On the side of a robot's elbow, three panel sockets offer signals to whatever tool the customer fits, and this piece holds them. It mounts on a flat upright pad, 62 x 116 mm, with two M6 threads 60 mm apart, one above the other. Both are 20 mm from the pad's front edge, the one toward the wrist, and the lower is 16 mm above its bottom edge. One socket has a 42 mm square flange, a 30 mm barrel and two M4 screws at opposite corners of a 32 mm square; the other two have 33 mm flanges, 20 mm barrels and two M4 screws each, at opposite corners of a 24 mm square. All face along the arm, parallel to the pad, and a snagged cable may pull with 150 N; 50 are needed a year.

An angle of 5 mm S235 does it: laser-cut, bent once, tapped and powder-coated. One leg lies on the pad, and the other stands 60 mm out and carries the sockets.

They sit in a row at 44 mm pitch, the large one in the middle, which leaves 6.5 mm between flanges. Their centres are 36 mm off the pad. The large flange then starts 15 mm out, clear of the inside of the bend at 12.5 mm and of the M6 heads at 11 mm.

The thickness comes from the threads: 5 mm gives M4 seven turns, so no loose nuts are needed behind the sockets. Strength is ample. A pull of 150 N at 36 mm bends the 136 mm wide fold with 5.4 Nm, or about 10 MPa.

CAD program (CadQuery, mm):

```python
"""Connector bracket, laid flat: the pad's face is z = 0, with the origin midway between its two threads.
y runs up the pad, and the sockets face -x, toward the wrist."""

from math import radians
import cadquery as cq

# Barrel diameter and bolt spacing
LARGE_SHELL, SMALL_SHELL = (30, 32), (20, 24)  # round sockets; no plug of one size enters the other
BRACKET_T = 5


def bend_radius(t):
    return 1.5 * t


def allowance(t, angle):
    return radians(abs(angle)) * (bend_radius(t) + 0.43 * t)


BRACKET_REACH = 36
BRACKET_SOCKETS = [(v, SMALL_SHELL if v else LARGE_SHELL) for v in (-44, 0, 44)]

inner = bend_radius(BRACKET_T)
outer = inner + BRACKET_T
back = BRACKET_REACH + BRACKET_T
near = back - outer  # where the bend starts
top = outer + 91 - near - allowance(BRACKET_T, 90)  # the flat sheet ends at x = 91

# The bent sheet, with its four corners rounded
bracket = (
    cq.Workplane("XZ")
    .moveTo(-26, 0)
    .lineTo(near, 0)
    .tangentArcPoint((back, outer), relative=False)
    .lineTo(back, top)
    .lineTo(BRACKET_REACH, top)
    .lineTo(BRACKET_REACH, outer)
    .tangentArcPoint((near, BRACKET_T), relative=False)
    .lineTo(-26, BRACKET_T)
    .close()
    .extrude(68, both=True)
    .edges("(|Z and <X) or (|X and >Z)")
    .fillet(4)
)

# Screw holes in the pad
bracket = (
    bracket.copyWorkplane(cq.Workplane("XY", origin=(0, 0, BRACKET_T)))
    .pushPoints([(0, -30), (0, 30)])
    .hole(6.6)
)

# Sockets, each with two M4 threads on a diagonal
socket_face = cq.Workplane(
    cq.Plane(origin=(BRACKET_REACH, 0, BRACKET_REACH), xDir=(0, 1, 0), normal=(-1, 0, 0))
)
for v, (barrel, bolts) in BRACKET_SOCKETS:
    bracket = (
        bracket.copyWorkplane(socket_face)
        .pushPoints([(v, 0)])
        .hole(barrel + 1)
        .copyWorkplane(socket_face)
        .pushPoints([(v + s * bolts / 2, s * bolts / 2) for s in (-1, 1)])
        .hole(4)
    )

result = bracket
```
